Please design the plate that carries a six-axis arm along its floor track. Datum: track centreline (x) and the arm's turning axis (y), underside on the guide blocks.

Six blocks lie at x ±430, y -480, 150 and 880, each with M12 threads on 100 x 80 mm. The arm stands at x -35, y 0. Its foot takes M24 at (±365, ±250) and (±250, ±365) from there, and 20 mm pins at x -165 and 95, y -365. The drive gearbox hangs through at x 242.6, y 775: nose 126 mm, M12 at ±65 and ±108. It must slide in x to set its mesh with a rack at x 285. A 93 mm greasing wheel passes through at the same x, y 575; its flange takes M8 at 68 mm to either side in x. Cables rise at x -35, y 800.

Loads: 13 kNm tipping, 12 kNm twisting, 9 kN traction. Buffers meet the end faces 17 mm above the blocks. Side covers stand at x ±545; their top lips reach in to x ±455, 50 mm above the blocks. The energy chain's arm hangs on two M6 screws from above, at x 310, y -80 and 0. Two switch vanes hang on M8 at x -252, y -560, -420, 770 and 910. Other small fittings go where you have room. 40 a year.

One flat part has to hold blocks, arm and gearbox true to each other, so it is a single 40 mm plate of S235. It is bought plasma-cut and then ground, as the cutting heat would warp a ground plate, and is milled in one set-up, with a few small threads added from below. A welded frame would need stress relief and facing first.

At 1,570 x 1,000 mm it reaches past the outer blocks, stays 45 mm inside the covers' walls and passes 10 mm under their lips. The 40 mm thickness gives the M24 bolts full thread and gives the buffers a 40 mm high face to meet. The block screws' heads are sunk 13 mm, below the surface.

A 560 mm opening under the arm's hollow foot saves 77 kg; about 400 kg remains. The gearbox nose sits in a slot 126 mm wide and 140 long, so it can back 12 mm away from the rack or go 2 mm closer. Round openings of 116 and 150 mm pass the greasing wheel and the cables. Two 20 mm holes take the arm's pins.

The model, in CadQuery:

```python
"""Carriage. Z = 0 is the top face; the underside, on the guide blocks, is at Z = -40."""

import math
import cadquery as cq

ARM_AT = (-35, 6745, 540)
RAIL_X = 430
RACK_MODULE = 4
RACK_HELIX = 19.528
RACK_X = 285
PINION_TEETH = 20
PINION_R = RACK_MODULE * PINION_TEETH / 2 / math.cos(math.radians(RACK_HELIX))
BUFFER_POST = 60  # length of the posts behind the buffers at the track's near end
CARRIAGE_HALF, CARRIAGE_Y, CARRIAGE_T = 500, (-580, 990), 40
BLOCK_Y = (-480, 150, 880)
DRIVE_AT = (RACK_X - PINION_R, 775)
FELT_AT = (RACK_X - PINION_R, 575)
GEARBOX_FLANGE = (176, 248)
GEARBOX_NOSE, GEARBOX_SLOT = 126, (-12, 2)  # its nose slides in a slot, square to the rack; a push screw sets the mesh and bears the teeth's thrust
ADJUSTER = (25, 80, 25)
ADJUSTER_GAP = 10
DISTRIBUTOR_AT, DISTRIBUTOR = (-255, 860), (44, 76, 30)
GUARD_T = 3
DUCT_HANGERS = [(225, 295), (-35, 630)]
LUBRICATOR_AT = (-250, 730)
SUPPLY_AT = (-480, -345)
CABLE_HOLE_AT, CABLE_HOLE_D = (-35, 800), 150
TOW_X, TOW_Y, BRACKET_T = 272, -40, 6
VANE_X = -252
VANE_LENGTH = 300
VANE_T = 4
VANE_Y = (CARRIAGE_Y[0] - BUFFER_POST + VANE_LENGTH / 2, CARRIAGE_Y[1] - VANE_LENGTH / 2)
CARRIAGE_EARTH = (-170, 900)
TRAY_ARM_X = (-330, 290)

# pitch, clearance hole, counterbore
THREADS = {5: (0.8, 5.5, 9.5), 6: (1, 6.6, 11), 8: (1.25, 9, 15), 10: (1.5, 11, 18), 12: (1.75, 13.5, 21)}


def grid(xs, ys, at=(0, 0)):
    return [(at[0] + x, at[1] + y) for x in xs for y in ys]


def both(size):
    return (-size, size)


def on_carriage(points):
    """Points in the arm's frame, which is turned by -90 degrees on the carriage."""
    return [(ARM_AT[0] + y, -x) for x, y in points]


def tapped(m, length, grip, places, underside=False):
    """Blind tapped holes, with the tap drill's run beyond the thread."""
    pitch = THREADS[m][0]
    depth = math.ceil(length - grip + 2 * pitch)
    r, core, end = m / 2, (m - pitch) / 2, depth + 2 * pitch
    hole = (
        cq.Workplane("XZ")
        .polyline([(0, 0), (r, 0), (r, -depth), (core, -depth), (core, -end), (0, -end - core * math.tan(math.radians(20)))])
        .close()
        .revolve(360, (0, 0, 0), (0, 1, 0))
    )
    if underside:
        hole = hole.mirror("XY").translate((0, 0, -CARRIAGE_T))
    return cq.Workplane("XY").pushPoints(places).eachpoint(lambda loc: hole.val().moved(loc))


CARRIAGE_SCREWS = [p for block in grid(both(RAIL_X), BLOCK_Y) for p in grid(both(50), both(40), block)]
TOW_SCREWS = grid([38], both(40), (TOW_X, TOW_Y))
BASE_BOLTS = on_carriage(grid(both(365), both(250)) + grid(both(250), both(365)))
BASE_PINS = on_carriage(grid([365], both(130)))
SUPPLY_SCREWS = on_carriage(grid(both(22), both(50), SUPPLY_AT))
ADJUSTER_SEAT = (DRIVE_AT[0] - (GEARBOX_FLANGE[0] + ADJUSTER[0]) / 2 - ADJUSTER_GAP, DRIVE_AT[1])

plate = (
    cq.Workplane("XY")
    .moveTo(0, sum(CARRIAGE_Y) / 2)
    .rect(2 * CARRIAGE_HALF, CARRIAGE_Y[1] - CARRIAGE_Y[0])
    .extrude(-CARRIAGE_T)
    .edges("|Z")
    .fillet(20)
)

# openings
plate = (
    plate
    .pushPoints([(ARM_AT[0], 0)]).hole(560)
    .pushPoints([FELT_AT]).hole(116)
    .pushPoints([CABLE_HOLE_AT]).hole(CABLE_HOLE_D)
    .pushPoints([(DRIVE_AT[0] + sum(GEARBOX_SLOT) / 2, DRIVE_AT[1])])
    .slot2D(GEARBOX_NOSE + GEARBOX_SLOT[1] - GEARBOX_SLOT[0], GEARBOX_NOSE)
    .cutBlind(-CARRIAGE_T)
)

# through holes
plate = (
    plate
    .pushPoints(BASE_PINS).hole(20)
    .pushPoints(CARRIAGE_SCREWS).cboreHole(THREADS[12][1], THREADS[12][2], CARRIAGE_T - 27)
    .pushPoints(TOW_SCREWS).cboreHole(THREADS[6][1], THREADS[6][2], CARRIAGE_T - 29)
    .pushPoints(BASE_BOLTS).hole(24)
)

# blind tapped holes
for screws in (
    tapped(12, 40, 20, grid(both(65), both(108), DRIVE_AT)),
    tapped(8, 20, 8, grid(both(68), [0], FELT_AT)),
    tapped(8, 20, 8, grid([0], both(62), LUBRICATOR_AT)),
    tapped(10, 20, BRACKET_T, [(x + 45, y) for x in TRAY_ARM_X for y in (-555, -470)]),
    tapped(8, 16, VANE_T, [(VANE_X, y + dy) for y in VANE_Y for dy in both(70)], underside=True),
    tapped(6, 8, 2, [CARRIAGE_EARTH]),
    tapped(10, 45, ADJUSTER[2], grid([0], both(27), ADJUSTER_SEAT)),
    tapped(5, 45, DISTRIBUTOR[2], grid([0], both(30), DISTRIBUTOR_AT)),
    tapped(8, 16, GUARD_T, grid(both(90), [CARRIAGE_Y[1] - 40])),
    tapped(12, 14, 0, DUCT_HANGERS, underside=True),
    tapped(8, 20, 8, SUPPLY_SCREWS),
):
    plate = plate.cut(screws)

result = plate
```
